- This is the lower of two air pistons in a valve actuator. It passes spring force down to the valve's button and adds its own lift.
- Heights are from the cylinder floor with the valve shut; opening lifts the moving stack 0.54 mm.
- Cylinder: 21.8 mm bore up to 3.8 mm, wider above.
- Floor: 4.5 mm bore from −3.3 to −0.7 mm, flared above.
- Fixed divider: from 6.0 to 9.6 mm, with a 4.5 mm bore from 6.7 to 8.9 mm, flared at both ends.
- Button: top at −8.64 mm.
- Upper piston: bears down at 11.40 mm, where its 1.3 mm axial hole supplies air at 4.2 to 6.2 bar. That air must get under both pistons and leak past neither 4.5 mm bore.
- Loads: springs 259 N down; gas through the button, an estimated 171 N up.
- One million cycles, −23 to 65 °C. Weight matters.
- Quantity: 5,000 a year.

One piece has to be piston, push rod and air pipe, so disc, rod and stem are turned together from 6061-T6 bar and hard anodised. It weighs about 4 g, against 11 g in steel.

- **Length:** 20.04 mm fills the distance from button to upper piston. The disc sits 0.3 mm off the floor when shut, so the floor never takes the closing force.
- **Disc:** 21.72 mm across and 3.6 mm thick, with a groove for a 19 × 1.5 O-ring. At full lift the groove ends at 3.64 mm, still in the bore.
- **Rod and stem:** 4.42 mm, which leaves 0.08 mm of play before coating. Each has a groove for a 2.8 × 1 O-ring, placed to stay within its bore.
- **Air:** a 1.3 mm drilling runs down the stem, with a 1 mm side hole under each piston. 
- **Strength:** the stem's groove leaves 5.3 mm². At 6.2 bar it bears 0.62 × 357 + 171 = 392 N, or 74 MPa.

CAD program (OpenSCAD, mm):

```openscad
// Lower piston. Here z = 0 is the disc's underside, 0.3 mm above the cylinder floor with the valve shut.

$fn = 96;

EDGE = 0.2;
DRILL_POINT = 140;
LEDGE_Z = 29.5;
SHEET = 0.1;
SHEETS = 2;
DOME_H = 0.7;
STROKE = 0.54;
BUTTON_H = 13;
PLAY = 0.08;
HOUSING_Z = 41.8;
FLOOR_Z = 9.7;
STEP_Z = 15.7;
LOWER_BORE = 21.8;
ROD_BORE = 4.5;
DISC_H = 3.6;
AIR_GAP = 0.3;
AIR_D = 1.3;
CROSS_D = 1;
CROSS_UNDER = 0.7;
CROSS_FROM_TOP = 1.4;
HOLLOW_H = 1.5;
BIG_GLAND = 1.3;
BIG_GROOVE = 2;
SMALL_GLAND = 0.8;
SMALL_GROOVE = 1.4;
ROD_SEAL_UNDER = 2.5;
STEM_SEAL_OVER = 3.65;
BONNET_Z = LEDGE_Z + SHEETS * SHEET;
BUTTON_Z = BONNET_Z + DOME_H;
LOWER_Z = HOUSING_Z + FLOOR_Z + AIR_GAP + STROKE;
DIVIDER_Z = HOUSING_Z + STEP_Z;
UPPER_Z = DIVIDER_Z + DISC_H + AIR_GAP + STROKE;
ROD_D = ROD_BORE - PLAY;
ROD_L = LOWER_Z - BUTTON_Z - BUTTON_H;
STEM_H = UPPER_Z + HOLLOW_H - LOWER_Z;
eps = 0.01;

// A round feature about z, from the corners (diameter, height) of its half section.
module revolved(corners) {
    rotate_extrude()
        polygon([for (c = corners) [c[0] / 2, c[1]]]);
}

module ring(bore, d, z, h) {
    revolved([[bore, z], [d, z], [d, z + h], [bore, z + h]]);
}

module big_groove(bore) {
    ring(bore - 2 * BIG_GLAND, bore, (DISC_H - BIG_GROOVE) / 2, BIG_GROOVE);
}

module small_groove(z) {
    ring(ROD_BORE - 2 * SMALL_GLAND, ROD_BORE, z - SMALL_GROOVE / 2, SMALL_GROOVE);
}

function point_length(d) = d / 2 / tan(DRILL_POINT / 2);

// A blind hole with its drill point, from the origin down.
module drilling(d, depth) {
    revolved([[0, eps], [d, eps], [d, -depth], [0, -depth - point_length(d)]]);
}

d = LOWER_BORE - PLAY;

difference() {
    revolved([
        [0, -ROD_L], [ROD_D - 2 * EDGE, -ROD_L], [ROD_D, -ROD_L + EDGE],
        [ROD_D, 0], [d - 2 * EDGE, 0], [d, EDGE],
        [d, DISC_H], [ROD_D, DISC_H],
        [ROD_D, STEM_H - EDGE], [ROD_D - 2 * EDGE, STEM_H], [0, STEM_H]
    ]);

    big_groove(LOWER_BORE);
    small_groove(-ROD_SEAL_UNDER);
    small_groove(DISC_H + STEM_SEAL_OVER);

    // Air runs down the stem, and out under each piston
    translate([0, 0, STEM_H])
        drilling(AIR_D, STEM_H + CROSS_UNDER + CROSS_D / 2 + EDGE);
    for (z = [-CROSS_UNDER, STEM_H - CROSS_FROM_TOP])
        translate([0, 0, z])
            rotate([90, 0, 0])
                cylinder(d = CROSS_D, h = ROD_D);
}
```
